A servo motor drives one wrist axis of a robot through a pair of spur gears. This is the motor's gear.

- Datum: the motor's mounting face. Distances run along its shaft.
- Shaft: 19 mm, ending at 40 mm, with a 6 x 6 x 18 key between 19 and 37 mm. A 9 mm spigot stands round its root.
- Driven wheel: module 2, 90 teeth, straight, 20 degrees, between 35 and 55 mm. The centres are 126 mm apart.
- The gear goes in with the motor, through an opening 84 mm across.
- Torque: 9.5 N m continuous, 24 N m peak, both ways, at up to 3,000 rpm.
- It must not creep along the shaft, and must come off when the motor is changed.
- Grease lubrication; 400 a year.

The centre distance fixes the teeth: 2 × 126 / 2 − 90 = 36 at module 2, so the tip is 76 mm and clears the opening by 4 mm.

The gear is turned from 16MnCr5, hobbed and case-hardened, and its bore is ground to fit the shaft. The flanks stay as hobbed, and each tooth is cut 0.15 mm thin to allow for distortion. This costs some quietness.

- The teeth are 24 mm wide, 2 mm more than the wheel at each end, so small axial errors don't matter.
- A 38 mm hub reaches back to 11 mm from the motor, clear of the spigot. It gives the key its full length.
- An M6 set screw opposite the key stops creep.
- Past the shaft's end the bore opens to 27 mm, which shortens the ground length.

At peak the tooth force is 24 / 0.036 = 670 N. Over 20 mm of contact that is about 44 MPa in bending.

CAD program (build123d, mm):

```python
"""Short pinion. z = 0 is the hub's end, 11 mm from the motor's mounting face, and z runs away from the motor."""

import math
from typing import NamedTuple
from build123d import *

UP = (0, 0, 1)
FORE = (1, 0, 0)
AFT = (-1, 0, 0)
FAR = (0, 1, 0)
DRILL_POINT = 140


class Holes(NamedTuple):
    """Drilled holes. out points out of the metal; a tapped hole has its thread's length; sink is a counterbore (d, depth)."""
    out: tuple
    at: list
    d: float
    depth: float
    thread: float = 0
    sink: tuple = ()
    pitch: float = 0
    reamed: bool = False
    point: float = DRILL_POINT


class Bore(NamedTuple):
    """A milled round recess with a flat floor and a lead-in; rough is the hole that is there before."""
    out: tuple
    at: tuple
    d: float
    depth: float
    rough: float = 0
    lead: float = 1


class DowelSlot(NamedTuple):
    """The milled seat of a second dowel of diameter d. It points at the first dowel, so it clocks the piece and leaves their distance free."""
    out: tuple
    first: tuple
    at: tuple
    d: float
    depth: float


class Facing(NamedTuple):
    """A machined flat: round (d) or oblong (w, h); hole is what is open in its middle."""
    out: tuple
    at: tuple
    size: tuple
    hole: float = 0


class Gear(NamedTuple):
    module: float
    teeth: int
    start: float
    end: float


class Servo(NamedTuple):
    """A servo motor's catalogue sizes; lengths run back from the flange."""
    frame: float
    circle: float
    screw: float
    spigot: float
    shaft: float
    shaft_l: float
    key: tuple
    flange_t: float
    stator_l: float
    brake_l: float
    length: float
    cap: float
    socket: float
    socket_at: float


def both_sides(half):
    """An outline that is symmetric about its first axis, from one half."""
    return half + [(p[0], -p[1], *p[2:]) for p in reversed(half)]


STOCK = 3  # machining stock on castings
LEAD = 0.5  # lead-in chamfer
TIGHT = 0.02  # interference of a press fit
SEAT = TIGHT / 2
BACKLASH = 0.15
PITCH = {3: 0.5, 4: 0.7, 5: 0.8, 6: 1, 8: 1.25, 10: 1.5, 12: 1.75, 16: 2, 20: 2.5}  # ISO 261 coarse
KEY_6 = (6, 6, 18, 3.5, 2.8)
SLOT_PLAY, SLOT_TRAVEL = 0.02, 2  # what a dowel's slot is wider and longer than the dowel
WRIST_MOTOR = Servo(110, 130, 8, 95, 19, 40, KEY_6, 12, 140, 190, 240, 80, 22, 112)
PINION_TEETH = 36
ELBOW_MODULE = 2
PINION_5 = Gear(ELBOW_MODULE, PINION_TEETH, 22, 46)


def tip_r(gear):
    return gear.module * (gear.teeth + 2) / 2


def pinion_blank(gear, bore, hub, grip, bearing=None):
    """Beyond the key its bore is relieved; a long pinion takes a bearing in its free end."""
    mouth = [(bore / 2 + 4, gear.end, LEAD)]
    if bearing:
        r, floor = bearing[1] / 2 - SEAT, gear.end - bearing[2]
        mouth = list(dict.fromkeys([(r, gear.end, LEAD), (r, floor), (bearing[1] / 2 - 2, floor), (bearing[1] / 2 - 2, floor - 3), (bore / 2 + 4, floor - 3)]))
    return [(bore / 2, 0, LEAD), (hub / 2, 0, LEAD), (hub / 2, gear.start), (tip_r(gear), gear.start), (tip_r(gear), gear.end), *mouth, (bore / 2 + 4, grip), (bore / 2, grip)]


PINION_5_BLANK = pinion_blank(PINION_5, WRIST_MOTOR.shaft, 38, 32)
PINION_KEYWAY = (WRIST_MOTOR.shaft, KEY_6, 0, 32)
PINION_GRUB = Holes(AFT, [(-19, 0, 12)], 6, 15, 13)


def plan(z):
    return Plane.XY.offset(z)


def facing(out, at):
    """The plane at a point whose z points out of the metal."""
    return Plane(at, FAR if abs(out[0]) == 1 else FORE, out)


def outline(points, chamfered=False):
    """A face through corners (u, v) or (u, v, size): the size rounds the corner, or chamfers it."""
    corners = [Vector(p[0], p[1]) for p in points]
    spans = []
    for k, p in enumerate(points):
        here = corners[k]
        back, onward = (corners[k - 1] - here).normalized(), (corners[(k + 1) % len(points)] - here).normalized()
        half = math.radians(back.get_angle(onward)) / 2
        size = p[2] if len(p) > 2 else 0
        reach = size if chamfered else size / math.tan(half)
        crown = here + (back + onward).normalized() * (size / math.sin(half) - size) if size else here
        spans.append((here + back * reach, crown, here + onward * reach))
    edges = []
    for k, (first, crown, last) in enumerate(spans):
        if first != last:
            edges.append(Edge.make_line(first, last) if chamfered else Edge.make_three_point_arc(first, crown, last))
        edges.append(Edge.make_line(last, spans[(k + 1) % len(spans)][0]))
    face = Face(Wire(edges))
    return face if face.normal_at().Z > 0 else -face


def turned(profile):
    """The half section (r, z, chamfer) of a turned piece, to be revolved about Z."""
    return Plane.XZ * outline(profile, chamfered=True)


def core_diameter(holes):
    """The drill for a hole: d less the pitch if it is tapped."""
    return round((holes.d - (holes.pitch or PITCH[holes.d])) * 20 + 0.01) / 20 if holes.thread else holes.d


def cutters(cut):
    """The metal that a machining feature takes away."""
    if isinstance(cut, Facing):
        place = facing(cut.out, cut.at)
        if len(cut.size) == 1:
            return [Solid.make_cylinder(cut.size[0] / 2, 2 * STOCK, place)]
        return [Solid.make_box(*cut.size, 2 * STOCK, place.shift_origin(place.from_local_coords((-cut.size[0] / 2, -cut.size[1] / 2, 0))))]
    if isinstance(cut, DowelSlot):
        with BuildSketch(Plane(cut.at, Vector(cut.first) - Vector(cut.at), cut.out), mode=Mode.PRIVATE) as slot:
            SlotCenterToCenter(SLOT_TRAVEL, cut.d + SLOT_PLAY)
        return [Solid.extrude(slot.sketch.face(), -cut.depth * Vector(cut.out))]
    r = cut.d / 2
    if isinstance(cut, Bore):
        mouth = [(r, -cut.lead), (r + cut.lead, 0), (r + cut.lead, 0.5)] if cut.lead else [(r, 0.5)]
        profile, places = [(0, -cut.depth), (r, -cut.depth), *mouth, (0, 0.5)], [cut.at]
    else:
        core = core_diameter(cut) / 2
        point = core / math.tan(math.radians(cut.point / 2)) if 2 * core <= 25 else 0  # larger drills are flat
        profile = [(0, -cut.depth - point), (core, -cut.depth)] + ([(core, -cut.thread), (r, -cut.thread)] if cut.thread and cut.thread < cut.depth else [(r, -cut.depth)] * bool(cut.thread))
        profile += [(r, -cut.sink[1]), (cut.sink[0] / 2, -cut.sink[1]), (cut.sink[0] / 2, 6), (0, 6)] if cut.sink else [(r, 0.5), (0, 0.5)]
        places = cut.at
    tool = Solid.revolve(turned(profile), 360, Axis.Z)
    return [facing(cut.out, at).location * tool for at in places]


def machine(cuts):
    """Cuts faces, bores and holes into the part that is being built."""
    for cut in cuts:
        add(cutters(cut), mode=Mode.SUBTRACT)


def hub_keyway(bore, key, start):
    """The section of a broached keyway, on the +x side of a bore."""
    return plan(start) * outline(both_sides([(0, key[0] / 2), (bore / 2 + key[4], key[0] / 2)]))


def tooth_half_angle(pitch_r, teeth, r, backlash):
    """Half the angle of a 20 degree involute tooth at radius r."""
    pressure = math.radians(20)
    roll = math.acos(min(1, pitch_r * math.cos(pressure) / r))
    return math.pi / (2 * teeth) - backlash / (2 * pitch_r) + math.tan(pressure) - pressure - math.tan(roll) + roll


def tooth_gaps(gear):
    """The ring that a hob takes out of a blank; a tooth stands on +x."""
    pitch_r = gear.module * gear.teeth / 2
    root, tip, fillet_h = pitch_r - 1.25 * gear.module, tip_r(gear) + 0.2, (0.38 if gear.teeth < 50 else 0.2) * gear.module

    def spot(tooth, way, r, wider=0):
        angle = 2 * math.pi * tooth / gear.teeth + way * (tooth_half_angle(pitch_r, gear.teeth, r, BACKLASH) + wider / r)
        return Vector(r * math.cos(angle), r * math.sin(angle))

    edges, low, foot = [], root + fillet_h, 0.6 * fillet_h
    for k in range(gear.teeth):
        edges += [Edge.make_line(spot(k, -1, root, foot), spot(k, -1, low)),
                  Edge.make_three_point_arc(spot(k, -1, low), spot(k, -1, pitch_r), spot(k, -1, tip)),
                  Edge.make_line(spot(k, -1, tip), spot(k, 1, tip)),
                  Edge.make_three_point_arc(spot(k, 1, tip), spot(k, 1, pitch_r), spot(k, 1, low)),
                  Edge.make_line(spot(k, 1, low), spot(k, 1, root, foot)),
                  Edge.make_line(spot(k, 1, root, foot), spot(k + 1, -1, root, foot))]
    return plan(gear.start) * Face(Wire.make_circle(tip + 2), [Wire(edges)])


blank = PINION_5_BLANK
gear = PINION_5
keyway = PINION_KEYWAY
cuts = [PINION_GRUB]

with BuildPart() as wheel:
    revolve(turned(blank), Axis.Z)
    extrude(tooth_gaps(gear), gear.end - gear.start, dir=UP, mode=Mode.SUBTRACT)
    if keyway:
        extrude(hub_keyway(*keyway[:3]), keyway[3] - keyway[2], dir=UP, mode=Mode.SUBTRACT)
    machine(cuts)

result = wheel.part
```
